- Holds six pipettes upright, every 60°, under a lid, with their shafts in ultraviolet light.
- Pipettes: 100 g; handles 22 to 32 mm across; shafts up to 18 mm across and 130 mm long; an ejector arm up to 5 mm wide, 18 mm out from the axis on the outer side.
- Datum: the lid's underside, height 0, on the axis.
- Lid openings: radius 17.5 mm centred at 50 from the axis, tapering outward to radius 9 at 64.
- A ring under the lid, bore 38.6 mm and 5.5 mm deep, locates this part. Three 2.9 mm screws at radius 11 pass up through it and the lid.
- Keep shafts off a bulb of radius 10 (top at −93) and a mirror (radius 74 at −42, 59 at −152).
- Chamber wall: radius 72 or more down to −31.
- Seating takes at most 6 N, with one hand.
- Drips, and 254 nm light.
- 3,000 a year.

Handles differ by 10 mm, so each place needs both a fixed seat and something that gives. One ASA moulding holds all six.

At radius 48.5, a funnel narrows from 25.2 to 21 mm and centres handles of 22 to 25 mm. Larger ones land on its rim between two conical jaws, 32 mm apart at the mouth and 28 at the foot. Each jaw ends a sprung arm 1.6 mm thick. A 32 mm handle parts them 2 mm each, about 1.4 N a side by estimate.

A guide goes on to 45 mm below the rim, where its bore is 19 mm, and leans slightly inward, away from the mirror. It limits the lean of thick shafts well; a thin one of full length can still touch the mirror. Four slots, 6.4 mm wide, let light in. The outer one passes the ejector, which a 15 mm bay and a tapered notch lead to it.

Spokes 2.4 mm thick and 15 mm deep tie the seats to a 38 mm hub. The mould parts between seats and jaws.

An empty place lets 254 nm light out. A straight line runs from the bulb through the guide's inner slot, the funnel and the lid opening, about 30° off the vertical, where a user's eyes may be. A pipette doesn't always stop it: beside a 7 mm shaft and a 25 mm handle, a line 4 mm off their axis still runs from the bulb through the guide's mouth, the notch, the bay and the lid opening, at about the same angle. Plugs for the empty places are therefore not enough. An opaque hood over the pipettes and the lid's edge is asked of the base's designer: 190 mm across inside, to clear the 167 mm chamber, and reaching from 30 mm below the lid's underside to 180 mm above it. That takes handles standing up to 195 mm above the seat's rim; the brief gives no length, so the longest has to be checked. The hood stands on the base, because the lid turns, and leaves the start key free. Its lower edge is over 150 mm above the base, so it needs legs; to pass the chamber they stand outside it, on lugs that the base, 163 mm across, has yet to get. A switch in the base, in series with the lamp and out of a finger's reach, closes only when the hood is in place. This part keeps its slots and bays open for the light and the ejectors. Until hood and switch are both fitted, the lamp must not be lit.

The model, in CadQuery:

```python
"""Clip carrier. A handle of 22 to 25 centres itself in the funnel of a closed seat; one up to 32 lands on its rim, between two jaws on sprung arms.
Height 0 here is the rim of the seats, 15.6 below the lid's underside."""

from math import cos, radians, sin, tan
import cadquery as cq

places = 6
draft = 0.5
clear_d = 3.2
rib_t = 1.6
carrier_r, carrier_h, carrier_t, carrier_draft, stem_screw_r = 19, 15.6, 2, 0.8, 11
jaw_at, jaw_r, jaw_h, jaw_mouth, jaw_foot, jaw_gaps = 48.5, 16.5, 9, 16, 14, (98, 72)
seat_rows = [(0, 0, 12.6, 0.9), (8, 1.1, 10.5, 1.8), (45, 1.7, 9.5, 1.8)]  # depth, shift inward, bore radius, wall
seat_h, slot_w, bay_at, bay_r, bay_t, bay_lead, bay_flare = 15, 6.4, 61, 7.5, 1.8, 1.2, 26
spoke_t = 2.4
eye_r = 4
arm_t = 1.6
arm_angle = 16
arm_r = 39.5
stem_screws = [(stem_screw_r * cos(radians(a)), stem_screw_r * sin(radians(a))) for a in (90, 210, 330)]


def slant(height, angle=draft):
    return height * tan(radians(angle))


def around(r, start=0):
    """The places on a circle of that radius, each turned outward."""
    return [
        cq.Location((0, 0, 0), (0, 0, 1), start + i * 360 / places) * cq.Location((r, 0, 0))
        for i in range(places)
    ]


def funnel(share=0.0):
    """The bore of a seat and of the guide under it, with that share of the wall. It slants inward, away from the mirror."""
    rings = [
        cq.Wire.makeCircle(r + share * t, cq.Vector(jaw_at - shift, 0, -depth), cq.Vector(0, 0, 1))
        for depth, shift, r, t in seat_rows
    ]
    return cq.Workplane(obj=cq.Solid.makeLoft(rings, True))


def bay(grow=0.0, z=0.0):
    """Outward of a seat, for the tip ejector."""
    width = 2 * (bay_r + grow)
    return cq.Workplane("XY", origin=((jaw_at + bay_at) / 2, 0, z)).slot2D(bay_at - jaw_at + width, width)


def notch():
    """Leads the ejector through the seat's wall."""
    top = bay_r + bay_lead / 2
    return (
        cq.Workplane("YZ", origin=(jaw_at, 0, 0))
        .polyline([(-slot_w / 2, -seat_h), (slot_w / 2, -seat_h), (top, 0), (-top, 0)])
        .close()
        .extrude(jaw_foot)
    )


def slots():
    """Open the guide to the light on four sides."""
    depth, shift, _, _ = seat_rows[-1]
    # drawn at the wide lower end
    length = 2 * (jaw_r + slant(depth))
    width = slot_w + 2 * slant(depth)
    foot = (jaw_at - shift, 0, -seat_h - depth)
    along = cq.Workplane("XY", origin=foot).rect(length, width).extrude(depth, taper=draft)
    across = cq.Workplane("XY", origin=foot).rect(width, length).extrude(depth, taper=draft)
    return along.union(across)


def star(spots, width):
    """The hub with arms of that width, filleted where they meet it."""
    reach = carrier_r + 1
    return (
        cq.Sketch()
        .circle(carrier_r)
        .push(spots)
        .rect(arm_r, width)
        .reset()
        .clean()
        .vertices(cq.selectors.BoxSelector((-reach, -reach, -1), (reach, reach, 1)))
        .fillet(carrier_t)
        .reset()
    )


jaws = (
    cq.Workplane("XZ")
    .polyline([(jaw_foot, 0), (jaw_r + slant(jaw_h), 0), (jaw_r, jaw_h), (jaw_mouth, jaw_h)])
    .close()
    .revolve(360, (0, 0, 0), (0, 1, 0))
)
for turn, gap in zip((0, 180), jaw_gaps):
    # the gap is widest at the top
    tip = 1 - slant(jaw_h, 1) / sin(radians(gap / 2))
    wedge = (
        cq.Workplane("XY", origin=(0, 0, jaw_h))
        .polyline([(tip, 0), (tip + 20, -slant(20, gap / 2)), (tip + 20, slant(20, gap / 2))])
        .close()
        .extrude(-jaw_h, taper=1)
    )
    jaws = jaws.cut(wedge.rotate((0, 0, 0), (0, 0, 1), turn))

holster = (
    bay(bay_t)
    .extrude(-seat_h, taper=carrier_draft)
    .cut(bay(z=-seat_h).extrude(seat_h, taper=carrier_draft))
    .union(funnel(1))
    .cut(bay(bay_lead).extrude(-3 * bay_lead, taper=bay_flare))
    .cut(notch())
    .cut(slots())
)

spokes = star(around(arm_r / 2), spoke_t)
carrier = cq.Workplane("XY").placeSketch(spokes).extrude(-seat_h, taper=carrier_draft)
for place in around(0):
    carrier = carrier.union(holster.val().moved(place))
for place in around(0):
    carrier = carrier.cut(funnel().val().moved(place))

arms = (
    star(around(arm_r / 2, -arm_angle) + around(arm_r / 2, arm_angle), arm_t)
    .push(around(jaw_at))
    .circle(jaw_mouth, mode="s")
    .reset()
)
carrier = carrier.union(cq.Workplane("XY").placeSketch(arms).extrude(jaw_h, taper=carrier_draft))
carrier = carrier.union(
    cq.Workplane(obj=cq.Solid.makeCone(carrier_r, carrier_r - slant(carrier_h, carrier_draft), carrier_h))
)

# the spokes run on through the hub
hollow = (
    cq.Sketch()
    .circle(carrier_r - carrier_t)
    .push(around(carrier_r / 2))
    .rect(carrier_r, rib_t, mode="s")
    .reset()
    .circle(eye_r + rib_t, mode="s")
    .vertices()
    .fillet(0.8)
    .reset()
    .circle(eye_r)
)
carrier = carrier.cut(
    cq.Workplane("XY", origin=(0, 0, -seat_h))
    .placeSketch(hollow)
    .extrude(seat_h + carrier_h - carrier_t, taper=carrier_draft)
)

for place in around(jaw_at):
    carrier = carrier.union(jaws.val().moved(place))
carrier = carrier.cut(cq.Workplane("XY").pushPoints(stem_screws).circle(clear_d / 2).extrude(carrier_h))

result = carrier
```
